- Carries the drive that leans a humanoid's chest sideways, and the shoulders above it.
- Datum: the drive's axis and output face. Depths run rearward, heights up.
- Drive: bearing 70 × 86 × 8 mm at depth 11 to 19, clamped from the front by a ring nut M87 × 1 (thread at depth 5 to 9.5). Gear ring at depth 30, with a 67 mm spigot 3 mm high; sixteen M4 screws on a 75 mm circle go in from the front. Motor behind: 88 mm.
- Chest floor: rear edge at depth 14, 104 mm wide, heights 72 to 86, with two 4 mm dowels at ±30 mm.
- Shoulder housings: undersides at height 144, inner ends at ±76 mm; M5 screws come down at ±82.5 and ±93 mm, depth 22.
- On the rear face: supply plug at height 104, which needs a 22 mm passage, two fuse holders and a 92 mm wide network junction.
- Peak torque: 303 N·m.
- Quantity: one a year.

The drive's torque has to reach the shoulders, so the plate is a Y: a 92 mm round lobe about the motor, and two arms out to 106 mm on each side. At the tips 303 N·m becomes 303 / 0.1755 = 1.7 kN up on one side and down on the other, shared by two M5 screws each.

Between the floor's edge and the gear ring there are 16 mm, which is the plate's thickness. A 90 mm neck stands 9 mm further forward for the ring nut. Behind the bearing's seat, a bore of 82.6 mm clears the gear screws' heads, and a 3 mm web centres the gear.

Four M5 screws and the two dowels join it to the floor. The supply plug, fuses and junction get threads or holes in the broad middle. Fuses and junction can be reached from behind; the plug's two M4 screws go in from the front, above the floor.

It is milled from aluminium 6061-T6 plate, and its neck is threaded on a large lathe.

The part in CadQuery (millimetres):

```python
"""Back plate. The drive's axis is the y axis, which runs rearward, and z is up. The output face lies at y = 56, so a depth is y - 56."""

import cadquery as cq

EDGE = 0.5  # lead-in chamfer
H7 = 0.02  # seats of outer rings, and the holes that dowels slip into, over the nominal diameter
PITCH = {3: 0.5, 5: 0.8}
CLEARANCE = {4: 4.5, 5: 5.5}
COUNTERBORE = {4: 7.5, 5: 9.5}

# The roll drive, by depth behind its output face
OUTPUT_Y = 56
CASE_D = 88
SPLINE = 30  # the circular spline's front face
PILOT_D = 67
GEAR_PCD, GEAR_COUNT = 75, 16
ROLLER_Z, ROLLER_W = 11, 8
ROLLER_SEAT = 86 + H7
WEB, HEAD_ROOM = 3, 82.6  # a size 25 drive is screwed to a web of its link; the bore round the screws' heads
NUT_D = 87
NUT_MOUTH = 5
NUT_RELIEF = (87.2, 1.5)

NECK_R = 45
REAR_T = 16
REAR_Y = OUTPUT_Y + SPLINE - REAR_T
SMALL_DOWEL_D, DOWEL_PROUD = 4, 4  # two set each plate that carries a roll axis's bearing
FLOOR_Z = 72
FLOOR_T = 14
WING_Z = 144
WING_TOP = 163
WING_X = 76
WING_R = 2.1
WING_THROUGH = 14  # the outer wing screws' holes are tapped through the tips of breastplate and back plate
TETHER_Z = 104
HUB_R = CASE_D / 2 + 2

FRONT = cq.Workplane("XZ", origin=(0, REAR_Y, 0))
REAR = cq.Workplane(cq.Plane(origin=(0, REAR_Y + REAR_T, 0), xDir=(-1, 0, 0), normal=(0, 1, 0)))
WINGS = cq.Workplane("XY", origin=(0, REAR_Y + REAR_T / 2, WING_Z))


def blind(workplane, points, d, depth, pilot, floor, mouth=0.3):
    """Blind holes that go down from a workplane, with their pilot drill's point."""
    tool = (
        cq.Workplane("XZ")
        .polyline([
            (0, mouth), (d / 2, mouth), (d / 2, -depth), (pilot / 2, -depth),
            (pilot / 2, -floor), (0, -floor - 0.3 * pilot),
        ])
        .close()
        .revolve(360, (0, 0, 0), (0, 1, 0))
        .val()
    )
    return workplane.pushPoints(points).eachpoint(lambda loc: tool.moved(loc), True)


def tap(workplane, points, m, reach):
    """Blind tapped holes for screws that reach so far into the metal."""
    depth = reach + 1.6 * PITCH[m]
    return blind(workplane, points, m, depth, m - PITCH[m], depth + 1.6 * PITCH[m])


# The Y of breastplate and back plate
plate = (
    FRONT.moveTo(-WING_X, WING_TOP)
    .spline([(-44, 141), (0, 133), (44, 141), (WING_X, WING_TOP)], includeCurrent=True)
    .lineTo(WING_X, WING_Z + WING_R)
    .tangentArcPoint((WING_X + WING_R, WING_Z), relative=False)
    .lineTo(106, WING_Z)
    .spline([(78, 117), (57, 79), (HUB_R, 35), (HUB_R, 0)], includeCurrent=True)
    .threePointArc((0, -HUB_R), (-HUB_R, 0))
    .spline([(-HUB_R, 35), (-57, 79), (-78, 117), (-106, WING_Z)], includeCurrent=True)
    .lineTo(-WING_X - WING_R, WING_Z)
    .tangentArcPoint((-WING_X, WING_Z + WING_R), relative=False)
    .close()
    .extrude(-REAR_T)
)

# The neck for the ring nut, to the mouth that the bearing goes in by
plate = (
    plate.copyWorkplane(FRONT)
    .circle(NECK_R)
    .extrude(REAR_Y - OUTPUT_Y - NUT_MOUTH)
    .faces("<Y")
    .edges()
    .chamfer(EDGE)
)

# The neck's thread and its relief, the seat of the output bearing, and the web whose bore centres the circular spline
entry = ROLLER_SEAT + 2 * EDGE
profile = [
    (0, NUT_MOUTH - 1),
    (NUT_D + 0.4, NUT_MOUTH - 1),
    (NUT_D + 0.4, NUT_MOUTH),
    (entry, NUT_MOUTH + (NUT_D + 0.4 - entry) / 2),
    (entry, ROLLER_Z - NUT_RELIEF[1]),
    (NUT_RELIEF[0], ROLLER_Z - NUT_RELIEF[1]),
    (NUT_RELIEF[0], ROLLER_Z),
    (entry, ROLLER_Z),
    (ROLLER_SEAT, ROLLER_Z + EDGE),
    (ROLLER_SEAT, ROLLER_Z + ROLLER_W),
    (HEAD_ROOM, ROLLER_Z + ROLLER_W),
    (HEAD_ROOM, SPLINE - WEB),
    (PILOT_D, SPLINE - WEB),
    (PILOT_D, SPLINE + 0.1),
    (0, SPLINE + 0.1),
]
plate = plate.cut(
    cq.Workplane("XY", origin=(0, OUTPUT_Y, 0))
    .polyline([(d / 2, depth) for d, depth in profile])
    .close()
    .revolve(360, (0, 0, 0), (0, 1, 0))
)

# Screws of the gear, the back row and the tether's plug, and the plug's bore
plate = (
    plate.copyWorkplane(REAR)
    .polarArray(GEAR_PCD / 2, 180 / GEAR_COUNT, 360, GEAR_COUNT)
    .hole(CLEARANCE[4])
    .copyWorkplane(REAR)
    .pushPoints([(15 * k, FLOOR_Z + FLOOR_T / 2) for k in range(-3, 4, 2)])
    .cboreHole(CLEARANCE[5], COUNTERBORE[5], 6)
    .copyWorkplane(FRONT)
    .pushPoints([(-20, TETHER_Z), (20, TETHER_Z)])
    .cboreHole(CLEARANCE[4], COUNTERBORE[4], 2)
    .copyWorkplane(REAR)
    .pushPoints([(0, TETHER_Z)])
    .hole(22)
)

# Tapped holes for the wings, two fuses and the junction
fuses = [(x, 108 + z) for x in (-42, 42) for z in (-14, 14)]
junction = [(-41, 60), (41, 60)]
plate = (
    plate.cut(tap(WINGS, [(-82.5, 0), (82.5, 0)], 5, 6.5))
    .cut(tap(REAR, fuses + junction, 3, 5))
    .copyWorkplane(WINGS)
    .pushPoints([(-93, 0), (93, 0)])
    .hole(5, WING_THROUGH)
)

# The plate slips over the dowels
back_dowels = [(x, FLOOR_Z + FLOOR_T / 2) for x in (-30, 30)]
dowel_depth = DOWEL_PROUD + 0.3
result = plate.cut(blind(FRONT, back_dowels, SMALL_DOWEL_D + H7, dowel_depth, 3.85, dowel_depth + 0.7))
```
